Warm air from a motor inverter leaves a robot through a round hole in its upright side cover. This part shields the hole.

- The hole is 40 mm in diameter; its centre is the datum.
- The cover is 3 mm painted aluminium, flat here. It ends 81 mm forward of the datum; a louvre panel begins 105 mm behind it, and a screw lies 117 mm below.
- Rain, hose water and mud thrown from above or the sides must not enter directly.
- The air must not be throttled: leave at least 1.5 times the hole's area.
- It may stand out 40 mm at most, with no corner that catches on brush.
- 24 a year, so no special tools.

Air can leave downward while water comes from above and the sides, so the cowl is a hood with three sloping walls and an open bottom. At this number it is laser-cut from 2 mm 5052-H32, folded, and welded to the cover.

The flat face is 60 x 48 mm and stands 32 mm out. The walls are bent by 52 degrees, so brush slides over them. At the cover the upper wall passes just 1.4 mm above the hole.

At the two upper corners the walls reach 2 mm past their bends, and an even gap of 0.8 mm stays between them. Cut 2 mm narrower at the bends and 1 mm at the tips, they would leave a slit 2 to 4 mm wide from face to cover: hose water could pass through it straight into the hole, and it is too wide to bridge surely in 2 mm sheet. Both corners are welded shut with filler over their full length, some 44 mm each, before the cowl goes on the cover. The weld also fills the hole of some 2 mm that the bends leave at each upper corner of the face.

The face's lower edge lies 31 mm below the hole, and its inside is 30 mm from the cover. Water that comes straight at the cover would have to rise at about 45 degrees to get in, and at about 30 if it comes slantwise past the face's front lower corner.

Between face and cover the opening is some 2,500 mm², twice the hole's 1,257. The side walls run 14 mm further down where they meet the cover.

The part in FreeCAD (millimetres):

```python
"""Exhaust cowl.

The origin is the middle of the face's outer side; +x is forward, +y up and +z toward the cover. The centre of the hole in the cover lies at (-10, 27, 32).
"""

import math
import FreeCAD as App
import Part
from FreeCAD import Vector

COWL_FACE = (60, 48)
COWL_T = 2
COWL_H = 32
COWL_ANGLE = 52
COWL_STEP = 2  # at the upper corners the walls reach so far past their bends; the gap of 0.8 between them is welded shut


def flange(start, end, thickness, radius, angle, leg, flare=(0, 0), step=(0, 0)):
    """A flange bent up from the edge start-end of a sheet on z = 0 that lies to the left of it; flare widens the leg's tip at each end, and step its root."""
    start, end = Vector(*start, 0), Vector(*end, 0)
    length = (end - start).Length
    along = (end - start).normalize()
    out = along.cross(Vector(0, 0, 1))
    hinge = start + Vector(0, 0, thickness + radius)
    inward = Vector(0, 0, math.cos(math.radians(angle))) - out * math.sin(math.radians(angle))

    rise = Vector(0, 0, thickness)
    section = Part.Face(Part.makePolygon([start, end, end + rise, start + rise, start]))
    bend = section.revolve(hinge, along * -1, angle)

    root = hinge - inward * (thickness + radius)
    tip = root + along.cross(inward) * leg
    points = [
        root - along * step[0],
        tip - along * flare[0],
        tip + along * (length + flare[1]),
        root + along * (length + step[1]),
    ]
    wall = Part.Face(Part.makePolygon(points + points[:1])).extrude(inward * thickness)
    return bend.fuse(wall).removeSplitter()


def leg_to(height, thickness, radius, angle):
    """The straight length of a flange whose tip stands so high."""
    a = math.radians(angle)
    return (height - thickness - radius * (1 - math.cos(a))) / math.sin(a)


x, y = COWL_FACE[0] / 2, COWL_FACE[1] / 2
leg = leg_to(COWL_H, COWL_T, COWL_T, COWL_ANGLE)
mitre = leg * math.cos(math.radians(COWL_ANGLE)) + COWL_STEP

# open below
cowl = Part.makeBox(*COWL_FACE, COWL_T, Vector(-x, -y, 0))
for wall in (
    flange((x, -y), (x, y - 1), COWL_T, COWL_T, COWL_ANGLE, leg, (14, mitre), (0, COWL_STEP)),
    flange((x - 1, y), (1 - x, y), COWL_T, COWL_T, COWL_ANGLE, leg, (mitre, mitre), (COWL_STEP, COWL_STEP)),
    flange((-x, y - 1), (-x, -y), COWL_T, COWL_T, COWL_ANGLE, leg, (mitre, 14), (COWL_STEP, 0)),
):
    cowl = cowl.fuse(wall).removeSplitter()

result = cowl
Part.show(result)
```
